Above the lamp window on a toy robot's belly sits a dark, frowning brow, which runs out over the chest on both sides. Datum in mm: x from the mid-plane, y forward of the shoulder axis, z above the floor.

- Seat: a ball of radius 33 about y 49, z 149.5, with two holes, 2.7 across and running straight back, at x ±12.5, z 162.
- Above it stands an arch, its inner radius 28.1 about z 143. Its feet end on a line from x 20, z 153 to x 45, z 162, and the brow has to pass below them.
- The window's upper edge is an arc of radius 38 with its top at z 148. Leave it open.
- Beside the ball lies the curved chest.
- A child's pull of 67 N must not take it off.
- Yearly need: 100,000.

Most of this piece follows the ball, so it is a curved plate about 2.4 mm thick with 0.04 mm left for cement. It is moulded in ABS, which takes solvent cement well.

The plate keeps to a radius of 28.0 mm at its base, inside the arch, and clears the arch by at least 0.15 mm all round. Its lower edge is jagged for the frown and stays above the window.

On each side a wing continues it below the arch's foot and out to x 44. The wings are 4 mm thick and stand 1.5 mm off the chest, so only the middle has to fit a surface closely. But as drawn they miss the 67 N pull: 15 mm out from the plate it bends even the full section, 7 mm high, with 67 × 15 / (7 × 4² / 6) = 54 MPa, where ABS yields at about 40 MPa, and at the plate's edge a wing is only about 1 mm thick. Before the brow is made, the back of each wing must be brought down by 1.46 mm, to 0.04 mm off the chest, and cemented there as well.

Two pegs, 2.6 mm across, point straight back although the seat is curved. The brow can then be pressed on in one move, and the mould needs no slide. They reach about 3 mm into the holes and fix the brow against turning. The cemented seat carries a pull on the plate, and the cement under the wings must carry a pull on them; both are to be tested.

CAD program (CadQuery, mm):

```python
"""Dome brow. Here y runs backward from the shoulder axis, so what lies forward of it has a negative y."""

import math
import cadquery as cq


def both(half):
    """A symmetric outline from its half on the positive side."""
    return [*half, *((-p[0], *p[1:]) for p in half[::-1] if p[0])]


PEG = 2.6  # pegs of the trim
CHEST = ((87, 10, 30, 2.2), (90, 22, 43, 2.2), (98, 37, 51, 2), (110, 51, 54, 1.9), (125, 56, 57, 2), (145, 57, 67, 2.2), (160, 58, 73, 2.4), (175, 58.5, 70, 2.6), (187, 58.5, 61, 2.6), (197, 56.5, 46.5, 2.6), (202, 53, 37, 2.6), (204.5, 46, 29, 2.6))
BEZEL_AT, BEZEL_R, ARCH_Z, ARCH_R = (-49.0, 149.5), 33.0, 143.0, 28.3  # the ball that carries the brow, and the arch over it
BROW = both([(0, 164), (6.5, 164), (8, 157), (15, 154.5), (17.5, 158), (24, 151.5), (24.5, 144), (40, 144), (40, 180), (0, 180)])
WING, BROW_PEGS = [(25, 145), (44, 155), (44, 158.5), (36, 157), (25, 152.5)], ((12.5, 162), (-12.5, 162))


def flipped(outline, side):
    return [(side * x, z) for x, z in outline]


def contour(outline, y, grow=0.0):
    """A closed wire through corners (x, z) at y, moved outward by grow."""
    corners = [cq.Vector(*p) for p in outline]
    sense = math.copysign(1, sum(a.cross(b).z for a, b in zip(corners, corners[1:] + corners[:1])))
    points = []
    for k, p in enumerate(corners):
        a, b = (p - corners[k - 1]).normalized(), (corners[(k + 1) % len(corners)] - p).normalized()
        p = p + cq.Vector(a.y + b.y, -a.x - b.x) * (sense * grow / (1 + a.dot(b)))
        points.append(cq.Vector(p.x, y, p.y))
    return cq.Wire.makePolygon(points, close=True)


def prism(outline, a, b, draft, grow=0.0, true_at=None):
    """An outline drawn from a to b along y, narrowing by the draft."""
    lean = math.tan(math.radians(draft)) * math.copysign(1, b - a)
    start = a if true_at is None else true_at
    return cq.Workplane(obj=cq.Solid.makeLoft([contour(outline, s, grow - lean * (s - start)) for s in (a, b)], True))


def cone(d, a, b, draft):
    """A cone about the axis of the arch, of diameter d at a, narrowing forward to b by the draft."""
    end = d / 2 - (a - b) * math.tan(math.radians(draft))
    return cq.Workplane(obj=cq.Solid.makeCone(d / 2, end, a - b, cq.Vector(0, a, ARCH_Z), cq.Vector(0, -1, 0)))


def running(steps):
    """The distance run at the start and after each step."""
    run = [0]
    for step in steps:
        run.append(run[-1] + step)
    return run


def step_at(run, s):
    """The index of the step that holds the distance s."""
    return min(sum(r <= s for r in run), len(run) - 1) - 1


def eased(rows, count):
    """Rows at even steps, on curves that pass through the given rows and never overshoot them."""
    steps = [math.hypot(b[0] - a[0], max(abs(b[1] - a[1]), abs(b[2] - a[2]))) for a, b in zip(rows, rows[1:])]
    rates = [[(v - u) / h for u, v in zip(a, b)] for a, b, h in zip(rows, rows[1:], steps)]
    slopes = [rates[0], *([2 * p * q / (p + q) if p * q > 0 else 0 for p, q in zip(a, b)] for a, b in zip(rates, rates[1:])), rates[-1]]
    run, out = running(steps), []
    for i in range(count):
        s = i * run[-1] / (count - 1)
        k = step_at(run, s)
        t, h = (s - run[k]) / steps[k], steps[k]
        out.append([(1 + 2 * t) * (1 - t) ** 2 * a + t * (1 - t) ** 2 * h * p + t * t * (3 - 2 * t) * b + t * t * (t - 1) * h * q for a, b, p, q in zip(rows[k], rows[k + 1], slopes[k], slopes[k + 1])])
    return out


def arch(half, high, n, lean):
    """Seventeen points evenly along a half section: n = 2 is an ellipse, more is fuller."""
    turns = [k * math.pi / 200 for k in range(101)]
    fine = [(half * abs(math.cos(t)) ** (2 / n) * (1 - lean * math.sin(t) ** (2 / n) * high / half), high * math.sin(t) ** (2 / n)) for t in turns]
    fine.append((0, high + 1e-6))
    run = running(math.dist(a, b) for a, b in zip(fine, fine[1:]))
    side = []
    for k in range(8):
        s = run[-1] * k / 8
        i = step_at(run, s)
        side.append(tuple(a + (b - a) * (s - run[i]) / (run[i + 1] - run[i]) for a, b in zip(fine[i], fine[i + 1])))
    return [*side, fine[-1], *((-u, h) for u, h in side[::-1])]


def chest(grow, count=24):
    """The front of the chest, lofted along z and drafted toward -y.
    Rows are (station, half width, height over the parting, fullness).
    grow moves the surface outward."""
    lean = math.tan(math.radians(2))
    rows = eased(CHEST, count)
    middle, reach = (rows[0][0] + rows[-1][0]) / 2, (rows[-1][0] - rows[0][0]) / 2

    def station(s, h):
        return s - lean * h * (s - middle) / reach

    # points are (station, across, height) until the wires are made
    grid = [[cq.Vector(station(s, h), u, h) for u, h in arch(half, high, n, lean)] for s, half, high, n in rows]
    wires = []
    for i, row in enumerate(grid):
        before, after = grid[max(i - 1, 0)], grid[min(i + 1, count - 1)]
        ways = [row[min(j + 1, 16)] - row[max(j - 1, 0)] for j in range(17)]
        points = [p + w.cross(b - a).normalized() * grow for p, w, a, b in zip(row, ways, before, after)]
        for j in (0, 16):
            points[j] = cq.Vector(points[j].x, points[j].y, 0)
        stubs = [points[j] - cq.Vector(0, (points[k].y - points[j].y) / points[k].z * 0.5, 1) * max(points[k].z, 0.6) for j, k in ((0, 1), (16, 15))]
        points = [stubs[0], *points, stubs[1]]
        if i in (0, count - 1):
            points = [cq.Vector(station(rows[i][0], p.z) + (grow if i else -grow), p.y, p.z) for p in points]
        points = [cq.Vector(p.y, -p.z, p.x) for p in points]
        wires.append(cq.Wire.assembleEdges([cq.Edge.makeSpline(points, parameters=list(range(19))), cq.Edge.makeLine(points[-1], points[0])]))
    return cq.Workplane(obj=cq.Solid.makeLoft(wires))


def ball(r):
    return cq.Workplane("YZ", origin=(0, *BEZEL_AT)).sphere(r)


def hood_room(grow=0.0):
    """The cone of the arch over the dome, with play."""
    return cone(2 * (ARCH_R + 6.15 + grow), -57, -85, 11)


def arch_hood(grow=0.0):
    ring = hood_room(grow - 0.15).cut(cone(2 * (ARCH_R - grow - 0.2), -56, -86, -1))
    return ring.intersect(ball(BEZEL_R + 5.5 + grow)).intersect(prism(both([(20, 153), (45, 162), (45, 190)]), -50, -90, 1, grow))


def brow_seat():
    return ball(BEZEL_R + 0.04)


brow = (
    ball(BEZEL_R + 2.4)
    .intersect(prism(BROW, -60, -90, 1, true_at=-76))
    .intersect(cone(2 * ARCH_R - 0.6, -60, -90, 0.8))
)

outer, inner = chest(5.5), chest(1.5)
for side in (1, -1):
    brow = brow.union(prism(flipped(WING, side), -45, -80, 1, true_at=-64).intersect(outer).cut(inner))

brow = brow.cut(brow_seat()).cut(arch_hood(0.15))

pegs = cq.Workplane("XZ", origin=(0, -74, 0)).pushPoints(BROW_PEGS).circle(PEG / 2).extrude(78.4 - 74)
result = brow.union(pegs)
```
